- Carries a toy robot's foot and swings it sideways, 6 degrees in to 18 out.
- Datum: hip axis, fore and aft, and the leg's middle plane. Sizes are for the pose with closed feet.
- Hip: fixed 5 mm post between faces 5.3 mm apart.
- Drive: an eccentric, 12 mm across with 4 mm throw, on a crank 7.5 mm inward and 17.9 mm below. Both legs share its 6 mm length.
- A gear's hub, 8 mm across, turns on one hip post 2.65 mm behind the middle plane.
- Foot: centred 15 mm outward, floor 76 mm below. The shoe's deck, 1.5 mm thick, has its top 63 mm below; the leg cover has a 1.7 mm shelf 48 mm below. Both close round the strut in halves.
- The body's shell steadies it fore and aft about 31 mm below the hip.
- Worst load: 67 N fore and aft at the ankle, 63 mm below.
- 400,000 a year, left and right together.

The pull decides the section. 67 N on a 32 mm lever is 2.1 N m; a strut 8.2 mm wide and 5.8 mm thick has 46 mm³, which gives 47 MPa. That is about where ABS yields, so it needs a pull test. I accept it because an ABS moulding includes the hub, the drive and the foot's fixing.

For the drive, a plate 2.4 mm thick has a slot 12.3 mm wide, long enough for the 4 mm throw each way. It lies wholly on one side of the middle plane. The other leg is the same piece turned half round, so the two plates lie side by side on the eccentric.

Toward the hip the strut thins to 4.3 mm, to pass the gear's hub. Below, it leans outward by 7 degrees to reach the foot. Two pairs of wings, 3 mm thick, take the shoe's deck and the cover's shelf between them, so neither needs a screw into the strut.

The part in OpenSCAD (millimetres):

```openscad
// Leg strut.

$fn = 96;

THIN = 1.5;  // the shoe's deck, and the height of each wing at the cover's shelf
LEAD_IN = 0.3;
MODULE = 0.5;
CLOSER = 0.1;  // spur gears stand this much closer than their pitch circles, since their bearings' play lets them part under load
IDLER_TEETH = 34;
CRANK_TEETH = 44;
// the idler runs on the left hip's post
HIP_X = 7.5;
HIP_Z = 76;
POST_D = 5;
CRANK_AWAY = MODULE * (CRANK_TEETH + IDLER_TEETH) / 2 - CLOSER;
CRANK_Z = HIP_Z - sqrt(pow(CRANK_AWAY, 2) - pow(HIP_X, 2));
LEG_THROW = 4;
LEG_ECCENTRIC_D = 12;
FOOT_X = 22.5;
STRUT_W = 8.2;
STRUT_T = 5.8;
HUB_T = 5;
// it thins between these heights, to pass the idler; its wings in shoe and cover
STRUT_TOP_T = 4.3;
STRUT_TAPER = [60, 67];
WING_T = 3;
// degrees, and the z where the lean starts
STRUT_LEAN = 7;
STRUT_BEND = 20;
DECK_Z = 13;
FOOT_W = 15;
FOOT_Z = 6.5;
SHELF_Z = 28;

SLOT_TURN = atan2(CRANK_Z + LEG_THROW - HIP_Z, -HIP_X);

foot = FOOT_X - HIP_X;
low = DECK_Z - HIP_Z;
half = STRUT_W / 2;
slot = LEG_ECCENTRIC_D / 2 + 0.15;

function polar(radius, degrees) = [radius * cos(degrees), radius * sin(degrees)];

// How far outward from the hip the strut's middle lies, at height z above the floor.
function strut_x(z) = FOOT_X - HIP_X - (z - STRUT_BEND) * tan(STRUT_LEAN);

function beside(z, off) = [strut_x(z) + off, z - HIP_Z];

near = polar(CRANK_AWAY - (LEG_THROW + 0.3), SLOT_TURN);
far = polar(CRANK_AWAY + (LEG_THROW + 0.3), SLOT_TURN);

// An outline in x and z, drawn out along y.
module front(length, center = false) {
    rotate([90, 0, 0])
        linear_extrude(length, center = center)
            children();
}

module oblong(x0, x1, y0, y1, radius) {
    translate([x0 + radius, y0 + radius])
        offset(r = radius)
            square([x1 - x0 - 2 * radius, y1 - y0 - 2 * radius]);
}

module disc(place, radius) {
    translate(place) circle(radius);
}

// A pin along y, through the hip.
module peg(d, length) {
    rotate([90, 0, 0]) cylinder(d = d, h = length, center = true);
}

// The chamfers at both mouths of a bore along y.
module lead_ins(d, length) {
    for (s = [1, -1])
        translate([0, s * (length / 2 + 0.05), 0])
            rotate([s * 90, 0, 0])
                cylinder(h = LEAD_IN + 0.1, r1 = d / 2 + LEAD_IN + 0.05, r2 = d / 2 - 0.05);
}

module shank() {
    thick = STRUT_TAPER[0] - HIP_Z;
    thin = STRUT_TAPER[1] - HIP_Z;
    difference() {
        front(STRUT_T, center = true)
            polygon([
                [0.4, -3], [5.2, -7.3],
                beside(61, 0.8 - half), beside(53, 0.8 - half),
                beside(45, -half), beside(STRUT_BEND, -half),
                [foot - half, FOOT_Z - HIP_Z], [foot + half, FOOT_Z - HIP_Z],
                beside(STRUT_BEND, half), beside(65, half), [2.6, 2.4]
            ]);
        for (side = [0, 1])
            mirror([0, side, 0])
                rotate([90, 0, 90])
                    linear_extrude(25)
                        polygon([
                            [STRUT_T / 2, thick], [STRUT_T, thick], [STRUT_T, 5],
                            [STRUT_TOP_T / 2, 5], [STRUT_TOP_T / 2, thin]
                        ]);
    }
}

// wings that take the shoe's deck and the cover's shelf between them
module wings() {
    front(WING_T, center = true) {
        for (z = [[FOOT_Z - HIP_Z, low - THIN - 0.13], [low + 0.03, low + 2.5]])
            oblong(foot - FOOT_W / 2, foot + FOOT_W / 2, z[0], z[1], 0.5);
        for (s = [1, -1])
            translate(beside(SHELF_Z + s * (THIN + 0.15), 0))
                oblong(-(STRUT_W + 3) / 2, (STRUT_W + 3) / 2, -THIN / 2, THIN / 2, 0.5);
    }
}

module slotted_plate() {
    translate([0, -0.1, 0])
        front(HUB_T / 2 - 0.1)
            difference() {
                hull() {
                    disc([0, 0], 4.8);
                    disc(near, slot + 3.6);
                    disc(far, slot + 4);
                    disc(beside(52, 0), 2);
                    disc(beside(62, 1), 2);
                }
                hull() {
                    disc(near, slot);
                    disc(far, slot);
                }
            }
}

// Built about its hip, though the constants count heights from the floor and sideways places from the toy's middle.
// Turned half round it is the other leg, with its slotted plate in the other layer.
module strut() {
    difference() {
        union() {
            shank();
            wings();
            peg(POST_D + 2.4, HUB_T);
            slotted_plate();
        }
        peg(POST_D + 0.25, 10);
        lead_ins(POST_D + 0.25, HUB_T);
    }
}

strut();
```
